Three rotors of a six-rotor camera aircraft turn anticlockwise, seen from above, and need this part: 300 a year.

- Each rotor must give 5.5 N in hover near 4,000 rpm, and 18 N at 7,400 rpm for no more than 0.31 N m.
- The neighbouring rotors' axes are 375 mm away, and the discs need at least 30 mm between them.
- It sits on a flat, grooved seat 21 mm across, with a 6 mm stud. The stud is plain for 14 mm and ends 26 mm above the seat.
- A washer 18 mm across and 3.5 mm thick presses on top. The M6 nut above it needs 8 mm of thread, and takes at most 11 mm of stud, so the hub may be 12 to 14 mm thick.
- Grass and knocks will damage some; a broken one should be cheap to replace.

Large and slow is efficient, so the diameter goes close to its limit: 330 mm leaves 45 mm between discs. The pitch is about 6 inches. At 75 mm radius the underside climbs 8.6 mm over a 25.5 mm chord, and 2π x 75 x 0.337 = 159 mm.

A moulded propeller would need a tool for each hand. Beech is carved on a router from both sides of a 13 mm plank and varnished. The plank's own faces remain as the hub's seats, so they are parallel without further work, and the grain runs along the blades. The bore is 6.1 mm.

The sections are flat-faced, thickest toward the leading edge, with edges about 1 mm thick that survive handling. At 50 mm radius the blade is 25 mm wide and 3.6 mm thick. Half the thrust, 9 N, acting 65 mm further out bends it to about 20 MPa, against roughly 100 MPa for sound beech.

The model, in CadQuery:

```python
"""Propeller."""

import cadquery as cq

PROP_D, PROP_HUB_H, PROP_BORE = 330, 13, 6.1
BLADE = [
    (0, -11, 11, -1.5, 14.5, -1.5, 14.5, 0.5),
    (10, -10.3, 10.8, -1.5, 12, 0.5, 14.5, 1.5),
    (20, -9.5, 11, -1, 5.5, 6.5, 13, 2.2),
    (32, -10, 12, 0.2, 1.8, 10.2, 12, 2.6),
    (50, -12, 13, 0.3, 1.5, 10.8, 12, 2.4),
    (75, -12.5, 13, 2.2, 3.3, 10.8, 11.9, 2.2),
    (100, -11.5, 12, 4.5, 5.5, 10.8, 11.8, 1.9),
    (130, -9, 9, 6.9, 7.9, 10.5, 11.5, 1.4),
    (155, -6, 5.5, 8.4, 9.4, 10.3, 11.3, 1),
    (PROP_D / 2, -3, 2.5, 9.3, 10.3, 10.2, 11.2, 0.5),
]
BLADE_STATIONS = 33


def blade_row(r):
    """The blade's numbers at a radius, on smooth curves through the table that never overshoot it."""
    rates = [[(v - u) / (b[0] - a[0]) for u, v in zip(a, b)] for a, b in zip(BLADE, BLADE[1:])]
    slopes = [[1] + [0] * 7, *([2 * p * q / (p + q) if p * q > 0 else 0 for p, q in zip(a, b)] for a, b in zip(rates, rates[1:])), rates[-1]]
    k = max(i for i in range(len(BLADE) - 1) if BLADE[i][0] <= r)
    h = BLADE[k + 1][0] - BLADE[k][0]
    t = (r - BLADE[k][0]) / h
    return [(1 + 2 * t) * (1 - t) ** 2 * a + t * (1 - t) ** 2 * h * p + t * t * (3 - 2 * t) * b + t * t * (t - 1) * h * q for a, b, p, q in zip(BLADE[k], BLADE[k + 1], slopes[k], slopes[k + 1])]


def blade_section(x):
    """A flat-faced aerofoil, thickest a third of the chord behind its leading edge."""
    _, trail, lead, trail_low, trail_high, lead_low, lead_high, crown = blade_row(abs(x))
    side, forward = (-1 if x < 0 else 1), min(abs(x) / 20, 1) * 0.17
    back = [cq.Vector(x, side * (trail + (lead - trail) * (t + forward * 4 * t * (1 - t))), trail_high + (lead_high - trail_high) * (t + forward * 4 * t * (1 - t)) + crown * 4 * t * (1 - t)) for t in (0, 0.25, 0.5, 0.75, 1)][::side]
    first, last = [cq.Vector(x, side * trail, trail_low), cq.Vector(x, side * lead, lead_low)][::side]
    return cq.Wire.assembleEdges([
        cq.Edge.makeSpline(back, parameters=[0, 1, 2, 3, 4]),
        cq.Edge.makeLine(back[-1], last),
        cq.Edge.makeLine(last, first),
        cq.Edge.makeLine(first, back[0]),
    ])


def make_propeller():
    """Turns anticlockwise, seen from above."""
    blades = cq.Solid.makeLoft([blade_section(PROP_D / 2 * k / BLADE_STATIONS) for k in range(-BLADE_STATIONS, BLADE_STATIONS + 1)])
    plank = cq.Workplane("XY").box(2 * PROP_D, PROP_D, PROP_HUB_H, centered=(True, True, False))
    bore = cq.Workplane("XY").workplane(offset=-1).circle(PROP_BORE / 2).extrude(PROP_HUB_H + 2)
    return (
        cq.Workplane(obj=blades)
        .intersect(plank)  # the plank's faces remain as the hub's seats
        .cut(bore)
    )


result = make_propeller()
```
